- Lower gearbox half of a robot vacuum's drive; it also carries the swivelling wheel turret.
- Datum: swivel axis, floor z = 0.
- Base: three Ø5.5 posts at (0, -34.5) and (±20, 58), tops z 17, for 2.6 × 8 screws from above. Round opening of radius 27.9.
- Turret: sweeps radius 23 up to z 26.4. Its sleeve tapers from Ø6.33 at z 28 to Ø6.0 at z 47. A Ø12 thrust washer ends at z 28; a clip runs above z 47.
- Motor: 20.1 × 15.1 × 25, axis along y at z 51.6, front face y 47, Ø6.1 nose, Ø10 rear boss.
- Gear pins Ø2 at y 15.9 and 30.3, feet z 43.4; gears start at z 49.8 and 47.0. A gear of radius 13.4 turns on the swivel axis.
- Cover meets it at z 51.6; 2.6 × 8 screws at (0, -20.5) and (±20.5, 42), where Ø5.8 sockets in the cover reach up to z 52.6.
- 100 N upward from the washer. Greased, dusty; 100,000 a year.

Everything hangs from one 2 mm deck at z 42 to 44, in moulded ABS. Above it stands the gear and motor box, with cross walls that seat the motor's nose and rear boss. Below it hangs a well of radius 27.8 that passes through the base's opening and surrounds the turret.

The turret's bearing is 19 mm long with 0.15 mm of play, so it can tilt by only 0.15/19, or 0.45°. Its bore tapers with the sleeve, which keeps the play even and gives the mould its draft. One core forms well and bearing in line.

The 100 N from the washer lands on about 33 mm² of the bearing's end, 3 MPa. Ribs 1.4 mm thick and 12 mm deep carry it on to the well and the three feet. The feet are hollow, so that the screws can be driven from above.

Short posts hold the gear pins in 2.05 mm bores and set the gears' heights.

The part in build123d (millimetres):

```python
"""Gearbox body."""

from math import copysign, radians, tan
from build123d import *

WALL = 2
THIN = 1.6  # wall of the inner mouldings
RIB = 1.2
DRAFT = 0.6
LEAD = 0.3  # lead-in of bores and spigots
PILOT_D, CLEAR_D, BOSS_D, WELL_D = 2.1, 2.9, 5.5, 5.8
WELL_OUT_D, SOCKET_D, SOCKET_DEEP = 8.6, 5.8, 1
PIN_D = 2
RUN_PLAY = 0.15
SEAT_D = PIN_D + 0.05
TURRET_Z = 26.4
WASHER_T = 1.6
BEARING_Z, BEARING_L, BEARING_DRAFT = TURRET_Z + WASHER_T, 19, 0.5  # the swivel's bearing, greased
SLEEVE_D = 6
MODULE = 0.5
SHIFT = 0.3
MOTOR_TEETH = 10
CROWN_TEETH = 36
CROWN_PINION_TEETH, MIDDLE_TEETH = 10, 48
MIDDLE_PINION_TEETH, OUTPUT_TEETH = 12, 52
CROWN_DISC = 1.3
HUB_D = 5
MESH_CLOSER = 0.1
MIDDLE_Y = MODULE * (MIDDLE_PINION_TEETH + OUTPUT_TEETH) / 2 - MESH_CLOSER
CROWN_Y = MIDDLE_Y + MODULE * (CROWN_PINION_TEETH + MIDDLE_TEETH) / 2 - MESH_CLOSER
DECK_Z = BEARING_Z + BEARING_L - 3
DECK_UNDER_Z = DECK_Z - WALL
MIDDLE_Z = DECK_Z + 5.8
MOTOR_FLATS = 15.1
MOTOR_L = 25
MOTOR_NOSE_D = 6.1
MOTOR_SHAFT_L = 9
MOTOR_TAIL_D = 10
TAIL_SEAT_H = 4.6
SPLIT_Z = DECK_Z + MOTOR_FLATS / 2 + 0.05
CROWN_PITCH_Z = SPLIT_Z - MODULE * (MOTOR_TEETH / 2 + SHIFT)
CROWN_Z = CROWN_PITCH_Z - 1.25 * MODULE - CROWN_DISC
MOTOR_PINION_Y = CROWN_Y + MODULE * CROWN_TEETH / 2 - 1.3  # the end of the motor's shaft
MOTOR_Y = MOTOR_PINION_Y + MOTOR_SHAFT_L
MOTOR_END_PLAY = 0.4
BOX_W, BOX_END_W, BOX_END_Y = 28, 21, MOTOR_Y + MOTOR_L + MOTOR_END_PLAY + THIN
CUP_R = 27.8
CUP_LOW_Z = 4.5
DECK_RIB_Z = 30
BOX_SCREWS, BOX_FEET, FOOT_Z = ((0, -20.5), (-20.5, 42), (20.5, 42)), ((0, -34.5), (-20, 58), (20, 58)), 17
GEAR_PIN_Z = DECK_Z - 0.6


def lean(height, angle=DRAFT):
    return abs(height) * tan(radians(angle))


def drafted(sketch, root, tip, angle=DRAFT):
    """A prism of the sketch from height root to height tip, narrowing toward the tip."""
    face = sketch.face()
    solid = Solid.extrude_taper(face if face.normal_at().Z > 0 else -face, (0, 0, abs(tip - root)), angle)
    return Pos(0, 0, root) * (solid if tip > root else solid.mirror(Plane.XY))


def block(length, width, root, tip, radius=0, angle=DRAFT):
    """A drafted block, length along x and width along y at its root."""
    with BuildSketch() as plan:
        if radius:
            RectangleRounded(length, width, radius)
        else:
            Rectangle(length, width)
    return drafted(plan.sketch, root, tip, angle)


def turned(points):
    """A solid of revolution about z from (radius, height) corners."""
    with BuildPart() as solid:
        with BuildSketch(Plane.XZ):
            Polygon(*points, align=None)
        revolve(axis=Axis.Z)
    return solid.part


def post(d, root, tip, lead=0):
    """A drafted round post, d across at its tip."""
    way = 1 if tip > root else -1
    end = [(d / 2, tip - way * lead), (d / 2 - lead, tip)] if lead else [(d / 2, tip)]
    return turned([(0, root), (d / 2 + lean(tip - root), root), *end, (0, tip)])


def bore(d, mouth, end, lead=LEAD):
    """A cored hole with a lead-in at its mouth."""
    way = 1 if end > mouth else -1
    return turned([(0, mouth), (d / 2 + lead, mouth), (d / 2, mouth + way * lead), (d / 2, end), (0, end)])


def drafted_bore(d, mouth, end):
    """A deep cored hole with draft, d across halfway down."""
    way, slope = 1 if end > mouth else -1, lean(end - mouth) / 2
    return turned([(0, mouth), (d / 2 + slope + LEAD, mouth), (d / 2 + slope, mouth + way * LEAD), (d / 2 - slope, end), (0, end)])


def rib(start, end, thick, root, tip, angle=DRAFT):
    """A straight drafted rib between two points of the plan."""
    run = Vector(end) - Vector(start)
    return Location(Plane(Vector(start) + run / 2, x_dir=run, z_dir=(0, 0, 1))) * block(run.length, thick, root, tip, angle=angle)


def rod(d, low, high):
    return turned([(0, low), (d / 2, low), (d / 2, high), (0, high)])


def mirrored(half):
    """The whole outline from the corners of its right half."""
    return [*half, *[(-x, z) for x, z in reversed(half)]]


def link(start, end, width):
    """The plan of a round-ended lug from start to end."""
    with BuildSketch() as plan:
        SlotCenterPoint(((start[0] + end[0]) / 2, (start[1] + end[1]) / 2), end, width)
    return plan.sketch


def sleeve_r(z):
    return SLEEVE_D / 2 + lean(BEARING_Z + BEARING_L - z, BEARING_DRAFT)


def box_plan(grow, end):
    """The gearbox narrows along the motor."""
    with BuildSketch() as plan:
        Circle(BOX_W / 2 + grow)
        Polygon(*mirrored([(BOX_W / 2 + grow, 0), (BOX_W / 2 + grow, MOTOR_Y), (BOX_END_W / 2 + grow, end)]), align=None)
    return plan.sketch


def motor_seats(root):
    """The two cross walls of a gearbox half, from height root, with seats for the motor's nose and for the boss on its end cap."""
    with BuildPart() as seats:
        with Locations((0, MOTOR_Y - THIN / 2 - 0.02)):
            add(block(BOX_W + THIN, THIN, root, SPLIT_Z))
        with Locations((0, BOX_END_Y - THIN / 2 + 0.02)):
            add(block(MOTOR_TAIL_D + 1, THIN - 0.04, root, root + copysign(TAIL_SEAT_H, SPLIT_Z - root)))
        for y, d in ((MOTOR_Y, MOTOR_NOSE_D), (BOX_END_Y, MOTOR_TAIL_D)):
            with Locations((0, y, SPLIT_Z)):
                Cylinder(d / 2 + 0.05, 4 * THIN, rotation=(90, 0, 0), mode=Mode.SUBTRACT)
    return seats.part


def deck_plan():
    with BuildSketch() as plan:
        Circle(CUP_R)
        add(box_plan(THIN + 0.3, BOX_END_Y + 0.3))
        for x, y in BOX_FEET + BOX_SCREWS[1:]:
            add(link((0, y) if x else (0, y / 2), (x, y), WELL_OUT_D + 0.8))
    return plan.sketch


with BuildPart() as body:
    with BuildSketch(Plane.XY.offset(DECK_UNDER_Z)):
        add(deck_plan())
    extrude(amount=WALL)
    slope = lean(DECK_UNDER_Z - CUP_LOW_Z)
    add(turned([(CUP_R, DECK_UNDER_Z), (CUP_R - slope, CUP_LOW_Z + LEAD), (CUP_R - slope - LEAD, CUP_LOW_Z),
                (CUP_R - WALL + slope, CUP_LOW_Z), (CUP_R - WALL, DECK_UNDER_Z)]))  # the turret's well
    with BuildPart():
        add(drafted(box_plan(THIN + lean(SPLIT_Z - DECK_Z), BOX_END_Y), DECK_Z, SPLIT_Z))
        add(drafted(box_plan(0, BOX_END_Y + 1), SPLIT_Z, DECK_Z), mode=Mode.SUBTRACT)
    add(motor_seats(DECK_Z))

    # The turret's bearing hangs from the deck; ribs tie it to the well and the feet
    top, play = BEARING_Z + BEARING_L, RUN_PLAY / 2
    for tip in (BEARING_Z, top):
        add(post(SLEEVE_D + 2 * THIN + 0.4, DECK_UNDER_Z, tip))
    front, left, right = BOX_FEET
    for start, end in ((front, (0, left[1])), (left, right), ((1 - CUP_R, 0), (CUP_R - 1, 0))):
        add(rib(start, end, RIB + 0.2, DECK_UNDER_Z, DECK_RIB_Z))
    add(turned([(0, BEARING_Z), (sleeve_r(BEARING_Z) + play + LEAD, BEARING_Z), (sleeve_r(BEARING_Z + LEAD) + play, BEARING_Z + LEAD),
                (sleeve_r(top) + play, top), (0, top)]), mode=Mode.SUBTRACT)
    for y, top in ((MIDDLE_Y, MIDDLE_Z), (CROWN_Y, CROWN_Z)):
        with Locations((0, y)):
            add(post(HUB_D - 0.4, DECK_Z, top))
            add(bore(SEAT_D, top, GEAR_PIN_Z), mode=Mode.SUBTRACT)
    with Locations(*BOX_SCREWS):
        add(post(BOSS_D, DECK_Z, SPLIT_Z + SOCKET_DEEP, LEAD))
        add(drafted_bore(PILOT_D, SPLIT_Z + SOCKET_DEEP, DECK_Z), mode=Mode.SUBTRACT)
    with Locations(*BOX_FEET):
        add(post(WELL_OUT_D, DECK_UNDER_Z, FOOT_Z - SOCKET_DEEP))
        add(post(WELL_D, DECK_Z, FOOT_Z + WALL), mode=Mode.SUBTRACT)
        add(bore(SOCKET_D, FOOT_Z - SOCKET_DEEP, FOOT_Z), mode=Mode.SUBTRACT)
        add(rod(CLEAR_D, FOOT_Z, FOOT_Z + WALL), mode=Mode.SUBTRACT)

result = body.part
```
